On the rear box of a robot's base, a small board with two AA-size cells keeps the encoders' turn counts, and it needs a cover against spatter and knocks. The flat land for the cover runs from 188 to 262 mm behind the robot's first axis and is 235 mm wide. It has four M4 threads, at 197 and 251 mm behind the axis and 109 mm either side of the middle. The board measures 56 x 150 mm, is centred 224 mm behind the axis, and its top lies 6.6 mm above the land. Beside it, 89 mm left of the middle, the land has an 18 mm hole for the leads, 224 mm behind the axis, and an earth screw with its lug, 249 mm behind it; the cover must take in both. Just ahead, the robot's turning part sweeps a circle of 184 mm radius, and from 39 mm above the land upward, parts of it pass over the land too. A fixed stop pad, 30 mm wide, reaches back to 187 mm behind the axis. The cover comes off to change cells. Make 600 a year.

An AA cell is 14.5 mm thick and lies in a holder on a board that is already 6.6 mm up. A pocket 27 mm deep leaves 20.4 mm above the board. With a 3 mm roof the lid is 30 mm high, 9 mm under the parts that pass over it. That is too little to lift it off the cells, so the robot is first turned until none of them stands above.

It is milled from 6061 as one open pocket, with 9 mm corners that a stout cutter can follow to full depth. The outside is 72 x 232 mm and fits the land, and its front edge stays 4 mm behind the turning part's sweep and 1 mm behind the stop pad.

The long walls are 4 mm thick. The end walls are 14 mm, because the four screws pass down through them and so stay outside the pocket. Counterbores 5 mm deep sink the M4 heads below the roof, where nothing can strike them.

The part in CadQuery (millimetres):

```python
"""Battery lid, in its place on the robot: x runs forward from the first axis, z up from the base's underside, and the land lies at z = 150."""

import cadquery as cq

CLEARANCE = {3: 3.4, 4: 4.5, 5: 5.5, 6: 6.6, 8: 9, 10: 11, 12: 13.5, 16: 18}
COUNTERBORE = {3: 6.5, 4: 8, 5: 10, 6: 11, 8: 15, 10: 18, 12: 20}


def grid(us, vs):
    return tuple((u, v) for u in us for v in vs)


def oblong(u0, u1, v0, v1, radius, start, end):
    """A block from z = start to z = end with its upright edges rounded."""
    return (
        cq.Workplane("XY", origin=((u0 + u1) / 2, (v0 + v1) / 2, start))
        .rect(u1 - u0, v1 - v0)
        .extrude(end - start)
        .edges("|Z")
        .fillet(radius)
    )


BOX_X = -262
BOX_H = 150
LID_H, LID_ROOF = 30, 3
LID_HOLES = grid((-251, -197), (-109, 109))
SCREW, SUNK = 4, 5  # the screw's thread and the depth of its counterbore

lid = oblong(BOX_X + 2, -188, -116, 116, 8, BOX_H, BOX_H + LID_H)
pocket = oblong(BOX_X + 6, -192, -102, 102, 9, BOX_H, BOX_H + LID_H - LID_ROOF)

result = (
    lid.cut(pocket)
    .copyWorkplane(cq.Workplane("XY", origin=(0, 0, BOX_H + LID_H)))
    .pushPoints(LID_HOLES)
    .cboreHole(CLEARANCE[SCREW], COUNTERBORE[SCREW], SUNK, LID_H)
)
```
